Design the carrying handle of an 18 kg sea-floor crawler. The datum is the front leg's axis at the top of the front deck, y aft and z up. The leg passes a 9 mm hole through 16 mm of deck and bar, with a nut below. Above the deck it stands in a sleeve 22 mm high, which is threaded for its lowest 8 mm and bored to hold the plain rod above them. The rear end is welded into the slot of a 6 mm thick foot, whose underside is at z = 16.2; the slot runs from y = 209 to 221. The hull's crown is at z = 13.7, and a gloved hand needs 45 mm above it. At y = 64 a cable plug needs free height up to z = 67. The hand lifts 180 N, and a snatch doubles that. It lives in salt water. Five a year.

A bent round rod does this without tooling, and 316 stands the sea. The 9 mm hole admits an M8 thread, so the rod is 8 mm.

With both ends clamped over the 221 mm span and the hand in the middle, 180 x 221 / 8 = 5.0 N m. On 50.3 mm3 that is 99 MPa, and 198 in a snatch. Cold-drawn rod yields at 380 MPa, but at 205 beside the foot's weld, which a snatch nearly reaches. A 6 mm rod would already reach 235 MPa in a plain lift.

From the foot the rod rises at 34 degrees, then at 10 degrees to the front, where it turns down into the leg. That leaves 48 mm under the crest for the fingers and clears the plug by 10 mm. The end bends have radii of 18 and 20 mm; the crest has 200 mm. The leg's last 34 mm are threaded, through bar and deck and 8 mm into the sleeve.

The model, in OpenSCAD:

```openscad
// Handle. Rod, threaded at the lower end of its front leg; the thread isn't drawn.
// y and z count from the crawler's origin: the brief's datum lies at y = -6, z = 186.

$fn = 96;

HULL_Z = 138;
HULL_FRONT = 10;
CROWN_R = 124;
FLANK_R = 45;
CROWN_ANGLE = 38;
CROWN_DROP = (CROWN_R - FLANK_R) * cos(CROWN_ANGLE);
HULL_HALF = CROWN_R - CROWN_DROP;
CAP_FLANGE = 6;
NOSE_Y = HULL_FRONT - CAP_FLANGE;
HANDLE_Y = 224;
BOSS_H = 2.5;
CROWN_Z = HULL_Z + HULL_HALF;
SEAT_Z = CROWN_Z + BOSS_H;
BAR_W = 20;
BAR_Y = NOSE_Y - BAR_W / 2;
HANDLE_D = 8;
HANDLE_LEG_Z = 160;
FOOT_SLOT = [9, 21];
HANDLE_Z = SEAT_Z + HANDLE_D / 2;
HANDLE_RISE = 34;
HANDLE_SLOPE = 10;
HANDLE_KNEE_Y = 193;
HANDLE_CREST_Y = 118;
HANDLE_RADII = [18, 200, 20];
CREST_Z = HANDLE_Z + (HANDLE_KNEE_Y - HANDLE_CREST_Y) * tan(HANDLE_RISE);
HANDLE_CORNERS = [
    [HANDLE_Y - FOOT_SLOT[0], HANDLE_Z],
    [HANDLE_KNEE_Y, HANDLE_Z],
    [HANDLE_CREST_Y, CREST_Z],
    [BAR_Y, CREST_Z + (HANDLE_CREST_Y - BAR_Y) * tan(HANDLE_SLOPE)],
    [BAR_Y, HANDLE_LEG_Z]
];
// Direction of each straight run in the yz plane, from +y towards +z
HANDLE_HEADINGS = [180, 180 - HANDLE_RISE, 180 - HANDLE_SLOPE, 270];

function along(a) = [cos(a), sin(a)];
function left(a) = [-sin(a), cos(a)];

// Stations [point, heading] round a corner p, from heading a to heading b
function bend(p, r, a, b) =
    let (turn = b - a,
         side = sign(turn),
         steps = ceil(abs(turn)),
         start = p - r * tan(abs(turn) / 2) * along(a),
         centre = start + side * r * left(a))
    [for (i = [0 : steps])
        let (h = a + turn * i / steps)
        [centre - side * r * left(h), h]];

// Round rod through stations in the yz plane
module rod(stations, d) {
    n = $fn;
    last = len(stations) - 1;
    points = [
        for (s = stations, k = [0 : n - 1])
            let (t = 360 * k / n, p = s[0] + d / 2 * sin(t) * left(s[1]))
            [d / 2 * cos(t), p[0], p[1]]
    ];
    sides = [
        for (i = [0 : last - 1], k = [0 : n - 1])
            let (m = (k + 1) % n)
            [i * n + k, i * n + m, (i + 1) * n + m, (i + 1) * n + k]
    ];
    polyhedron(
        points = points,
        faces = concat(
            [[for (k = [n - 1 : -1 : 0]) k]],
            sides,
            [[for (k = [0 : n - 1]) last * n + k]]
        ),
        convexity = 4
    );
}

path = concat(
    [[HANDLE_CORNERS[0], HANDLE_HEADINGS[0]]],
    [for (i = [0 : 2])
        each bend(HANDLE_CORNERS[i + 1], HANDLE_RADII[i],
                  HANDLE_HEADINGS[i], HANDLE_HEADINGS[i + 1])],
    [[HANDLE_CORNERS[4], HANDLE_HEADINGS[3]]]
);

rod(path, HANDLE_D);
```
